- Carries the tail of a light landing ramp at the bow of a small boat; the hull's rim carries the ramp further forward.
- Datum: the deck's surface on the centre line, below the rim's foremost edge.
- The ramp's flat underside is 8 mm above the deck. It is 36 mm wide and ends 24 mm aft of the datum.
- The rim's inner edge crosses the deck 12 mm aft of the datum.
- Load: a catch of up to 22 g dropping on the ramp.
- It must hold to both the deck and the ramp, which are foam, in splashes.
- Quantity: one.

This is a spacer with two glued faces. Foam sheet of 8 mm fills the height exactly, and a laser cuts the outline in one pass.

I make it as wide as the ramp, 36 mm, so that the tail cannot rock sideways. There are 12 mm between the rim's inner edge and the ramp's end. A length of 10 mm, flush with the ramp's end, leaves 2 mm to the rim, so the pad goes in without being forced against it.

That gives about 350 mm² of glue on each face. The glue must be a waterproof, solvent-free foam adhesive: a solvent can eat into the foam, and a water-soluble glue lets go in splashes. The catch weighs 0.022 x 9.81 = 0.22 N, so strength does not decide anything here. The corners have a 3 mm radius.

The model, in CadQuery:

```python
"""Nose pad. The origin is the middle of its underside, on the deck 19 mm aft of the brief's datum; x runs across the boat, z up."""

import cadquery as cq

PAD_T = 8
PAD_R = 3
NOSE_W = 36
NOSE_PAD_L = 10

result = (
    cq.Workplane("XY")
    .rect(NOSE_W, NOSE_PAD_L)
    .extrude(PAD_T)
    .edges("|Z")
    .fillet(PAD_R)
)
```
